- Distributes 6 bar air to both hands of a robot from a row of 12 valves.
- Datum: the middle of the row on the mounting plate; x along it, y up, z outward.
- Valves stand at 10 mm pitch, x = ±5 to ±55. Each has 1.8 mm ports for supply, outlet and exhaust at y = −5.5, 0 and 5.5, and M2 screws at y = ±10. They are 3/2 valves: at rest the supply is shut and the outlet is open to the exhaust. Without power, the wrist muscles must vent.
- From each end inward: one wrist muscle, with a fill and a vent valve, then four finger cylinders with one valve each.
- A pressure sensor for each wrist stands at x = ±55, y = 16.3, with M2 screws 4.7 mm either side. Its foot is 13.2 mm wide (x) and 7.4 mm deep (y).
- Two M3 studs at x = ±45, y = 16 stand out 34 mm. Pillars for the circuit board need at least 6 mm of them.
- Hoses leave upward from M5 fittings; supply and exhaust use M6 fittings at the ends.
- Six a year.

A block sawn from 40 × 30 mm aluminium bar is milled to 126 × 33 × 25 mm, which gives valves, sensors and fittings flat faces to seal on. The rest is drilling and tapping, which suits six a year. At 25 mm deep, it leaves 9 mm of each stud for the pillars.

Two 5 mm galleries run end to end, 13 mm above the mounting plate, under the valves' supply and exhaust ports. Ten outlet bores of 3.2 mm come in from the top face at 6 mm and cross beneath the exhaust gallery, leaving 2.9 mm of metal between. Each valve's outlet drilling passes between the galleries with 2.1 mm on either side.

A finger valve connects to both galleries. At the wrist, the fill valve has no exhaust drilling and the vent valve no supply drilling; the vent's outlet slants across to the fill valve's bore. So x = ±45 needs no hose outlet, and the studs pass there.

A slanted drilling joins each sensor to its wrist outlet. The top face at y = 20 supports the sensor's full depth.

The part in FreeCAD (millimetres):

```python
"""Hand manifold."""

import FreeCAD as App
import Part
from FreeCAD import Vector

X, Y, Z = Vector(1, 0, 0), Vector(0, 1, 0), Vector(0, 0, 1)
BOTH = (1, -1)
SIDES = {"left": 1, "right": -1}
PITCH = {2: 0.4, 2.5: 0.45, 3: 0.5, 4: 0.7, 5: 0.8, 6: 1, 8: 1.25, 10: 1.5}
CLEAR = {2: 2.4, 2.5: 2.9, 3: 3.4, 4: 4.5, 5: 5.5, 6: 6.6, 8: 9, 10: 11}
VALVE_PITCH = 10
VALVE_SCREW_Y = 10
VALVE_XS = [VALVE_PITCH * (k - 5.5) for k in range(12)]
MANIFOLD_L, MANIFOLD_H, MANIFOLD_LOW, MANIFOLD_TOP, GALLERY_Y, GALLERY_H, OUTLET_H, PORT_D = 126, 25, -13, 20, 5.5, 13, 6, 1.8
MANIFOLD_STUDS = [(45, 16), (-45, 16)]
SENSOR_Y, SENSOR_SCREW_X, SENSOR_TAP_Y = 16.3, 4.7, 11  # a pressure sensor stands over each muscle's outlet
VALVE_LOADS = [["shoulder back", "shoulder forward", "shoulder outward"], ["twist out", "twist in", "elbow"],
               ["wrist", "finger 1", "finger 2", "finger 3", "finger 4"]]  # each row from its ends inward, the same for both arms


def bore(d, points, way, depth):
    return [Part.makeCylinder(d / 2, depth, Vector(p), way) for p in points]


def turned(profile, points, way):
    """A profile of (diameter, height) revolved at each point."""
    corners = [Vector(d / 2, 0, h) for d, h in profile]
    section = Part.Face(Part.makePolygon(corners + corners[:1]))
    solid = section.revolve(Vector(0, 0, 0), Z, 360)
    turn = App.Rotation(Z, way)
    return [solid.transformed(App.Placement(Vector(p), turn).toMatrix()) for p in points]


def drilled(d, points, way, depth):
    """Blind holes that end in the drill's point."""
    return turned([(0, 0), (d, 0), (d, depth), (0, depth + 0.3 * d)], points, way)


def tapped(size, points, way, depth):
    """Blind tapped holes, drilled three pitches deeper than the thread."""
    core, deep = size - PITCH[size], depth + 3 * PITCH[size]
    return turned([(0, 0), (size, 0), (size, depth), (core, depth), (core, deep), (0, deep + 0.3 * core)], points, way)


def on_z(z, spots):
    return [(x, y, z) for x, y in spots]


def stations(loads):
    """For both arms: side, load, and where its valves stand. A finger has one; a muscle has one that fills it and one that vents it."""
    for side, s in SIDES.items():
        xs = iter(VALVE_XS[::s])
        for load in loads:
            fill = next(xs)
            yield side, load, fill, fill if "finger" in load else next(xs)


loads = VALVE_LOADS[2]

manifold = Part.makeBox(MANIFOLD_L, MANIFOLD_TOP - MANIFOLD_LOW, MANIFOLD_H, Vector(-MANIFOLD_L / 2, MANIFOLD_LOW, 0))
holes = []
for y in (-GALLERY_Y, GALLERY_Y):  # supply and exhaust, with M6 ports
    holes += bore(6 - PITCH[6], [(-MANIFOLD_L / 2, y, GALLERY_H)], X, MANIFOLD_L)
    for s in BOTH:
        holes += bore(6, [(s * MANIFOLD_L / 2, y, GALLERY_H)], Vector(-s, 0, 0), 6)
for _, load, fill, vent in stations(loads):
    holes += bore(PORT_D, [(fill, -GALLERY_Y, MANIFOLD_H), (vent, GALLERY_Y, MANIFOLD_H)], -Z, MANIFOLD_H - GALLERY_H)
    holes += tapped(5, [(fill, MANIFOLD_TOP, OUTLET_H)], -Y, 5.5)
    holes += drilled(3.2, [(fill, MANIFOLD_TOP, OUTLET_H)], -Y, MANIFOLD_TOP + 1.5)
    for x in {fill, vent}:
        way = Vector(fill - x, 0, OUTLET_H - MANIFOLD_H)
        holes += bore(PORT_D, [Vector(x, 0, MANIFOLD_H) - Vector(way).normalize()], way, way.Length + 1)
    if "finger" not in load:
        way = Vector(0, SENSOR_TAP_Y - SENSOR_Y, OUTLET_H - MANIFOLD_H)
        holes += bore(PORT_D, [Vector(fill, SENSOR_Y, MANIFOLD_H) - Vector(way).normalize()], way, way.Length + 1)
        holes += tapped(2, [(fill + s * SENSOR_SCREW_X, SENSOR_Y, MANIFOLD_H) for s in BOTH], -Z, 4.7)
holes += tapped(2, [(x, s * VALVE_SCREW_Y, MANIFOLD_H) for x in VALVE_XS for s in BOTH], -Z, 4.7)
holes += bore(CLEAR[3], on_z(0, MANIFOLD_STUDS), Z, MANIFOLD_H)

for hole in holes:
    manifold = manifold.cut(hole)

result = manifold.removeSplitter()
Part.show(result)
```
